An aileron on a UAV's left wing needs a light filling between its two 0.4 mm skins. Datum: the hinge line, s outboard from the wing's root, y behind the line.
- A spar fills y = 1.5 to 7.5; the trailing edge is at y = 70.
- Over the skins the aileron is 10 mm thick at y = 1.5 and 2 mm at y = 70.
- The ends lie parallel to the wing's root and tip faces, which cross the hinge line at s = 0 and 916.5, mitred 21° and 30°, both running inboard toward the trailing edge, with a 3 mm gap to each.
- Hinge shanks 3.9 mm thick reach y = 16 at s = 45, 150, 400, 650 and 880.
- A control horn is clamped through the aileron by four 5 mm posts at s = 85.2 and 113.2, y = 20 and 38. The filling round them must resist crushing.
- Mass behind the hinge promotes flutter, so keep it low.
- 25 a year.

The skins carry the load and the core only holds them apart, so foam is enough. It starts as flat sheet, and both faces are milled to the taper: 8.5 mm thick at the spar and 1.2 mm at the trailing edge.

To save mass behind the hinge, 17 through holes of 36 mm run along the middle at 42 mm pitch. They remove about 85 of 274 cm³. The row leaves out every place within 36 mm of the horn's posts, so the foam there stays whole under the clamp.

The hinge holes are 4 mm and end at y = 17, which leaves 3 mm of foam before the large holes begin. The post holes are 5.5 mm and drilled square to the upper face, so the posts enter without scraping.

The part in FreeCAD (millimetres):

```python
"""Left aileron core."""

import math
import FreeCAD as App
import Part
from FreeCAD import Vector

SPAN = 2500
PLY = 2
BOOM_X = 349
BOOM_D = 18
CHEEK = 0.5
SOCKET_HALF = BOOM_D / 2 + CHEEK
WING_X = BOOM_X + SOCKET_HALF + PLY
SKIN = 0.4
WINGLET_T = 3
TOE = 9
TIP_X = SPAN / 2 - WINGLET_T - 1.5 - WING_X
SWEEP, HINGE_Y, HINGE_GAP, SPAR_W, SPAR_H = 21, 514, 3, 6, 10  # the hinge line sweeps forward
SPAR_FRONT, SPAR_BACK = HINGE_GAP / 2, HINGE_GAP / 2 + SPAR_W
AILERON, SURFACE_EDGE = (70, SPAR_H), 2
AILERON_GAP = 3
CORE_POCKETS = {AILERON: (36, 38, 42)}  # holes that lighten a core: diameter, distance from the hinge, pitch
HINGE_D = 4
HINGE_REACH = 16
AILERON_HINGES = (45, 150, 400, 650, 880)
AILERON_HORN = dict(at=(101, 506), screws=(-12, 16), rows=(20, 38))  # screws along the hinge, in rows behind it
CORE_HOLE = 5.5


def sin(degrees):
    return math.sin(math.radians(degrees))


def cos(degrees):
    return math.cos(math.radians(degrees))


def tan(degrees):
    return math.tan(math.radians(degrees))


def prism(points, direction):
    return Part.Face(Part.makePolygon([*points, points[0]])).extrude(direction)


def sawn(section, ends, holes=()):
    """A strip along X; its ends as (x, mitre), its holes as (mouth, diameter, depth)."""
    (start, start_mitre), (end, end_mitre) = ends
    bar = prism([Vector(start - 50, y, z) for y, z in section], Vector(end - start + 100, 0, 0))
    reach = 100
    plan = [Vector(start, 0, -50), Vector(end, 0, -50),
            Vector(end + reach * tan(end_mitre), reach, -50), Vector(start + reach * tan(start_mitre), reach, -50)]
    bar = bar.common(prism(plan, Vector(0, 0, 100)))
    return bar.cut([Part.makeCylinder(d / 2, depth, mouth.Base, mouth.Rotation.multVec(Vector(0, 0, -1)))
                    for mouth, d, depth in holes])


HINGE_LENGTH = (TIP_X - HINGE_Y * tan(TOE)) / (cos(SWEEP) - sin(SWEEP) * tan(TOE))


def wedge_slope(surface):
    chord, high = surface
    return math.degrees(math.atan2((high - SURFACE_EDGE) / 2, chord - SPAR_FRONT))


def wedge_section(surface, front, rear):
    """Between a control surface's skins."""
    half = lambda y: surface[1] / 2 - SKIN / cos(wedge_slope(surface)) - (y - SPAR_FRONT) * tan(wedge_slope(surface))
    return [(front, -half(front)), (rear, -half(rear)), (rear, half(rear)), (front, half(front))]


def face_of(surface):
    """The upper face of a control surface, Z pointing out of it."""
    slope = wedge_slope(surface)
    return App.Placement(Vector(0, 0, surface[1] / 2 + SPAR_FRONT * tan(slope)), App.Rotation(Vector(1, 0, 0), -slope))


def wing_strip_ends(gap):
    """Where a strip along the hinge is cut, and at which mitres: along the root rib, and along the winglet."""
    return [(gap / cos(SWEEP), -SWEEP), (HINGE_LENGTH - gap / cos(SWEEP + TOE), -(SWEEP + TOE))]


def horn_screws(sizes, middle):
    """On the surface's upper face."""
    return [(middle + along, row) for row in sizes["rows"] for along in sizes["screws"]]


AILERON_HORN_ALONG = AILERON_HORN["at"][0] * cos(SWEEP) + (HINGE_Y - AILERON_HORN["at"][1]) * sin(SWEEP)
AILERON_SCREWS = horn_screws(AILERON_HORN, AILERON_HORN_ALONG)


def hinge_holes(spots):
    return [(App.Placement(Vector(x, 0, 0), App.Rotation(Vector(1, 0, 0), 90)), HINGE_D, HINGE_REACH + 1) for x in spots]


def core_pockets(surface, ends, screws):
    """Evenly along a core, but not under the horn."""
    (d, y, pitch), ((start, _), (end, _)) = CORE_POCKETS[surface], ends
    count = int((end - start - d) // pitch)
    spots = [(start + end + (2 * k + 1 - count) * pitch) / 2 for k in range(count)]
    return [(App.Placement(Vector(x, y, surface[1] / 2), App.Rotation()), d, 2 * surface[1] + d / 2)
            for x in spots if min(abs(x - screw_x) for screw_x, _ in screws) > d]


corners = wedge_section(AILERON, SPAR_BACK, AILERON[0])
ends = wing_strip_ends(AILERON_GAP)
posts = [(face_of(AILERON) * App.Placement(Vector(x, y, 0), App.Rotation()), CORE_HOLE, AILERON[1] + 3) for x, y in AILERON_SCREWS]
holes = hinge_holes(AILERON_HINGES) + posts + core_pockets(AILERON, ends, AILERON_SCREWS)

result = sawn(corners, ends, holes)
Part.show(result)
```
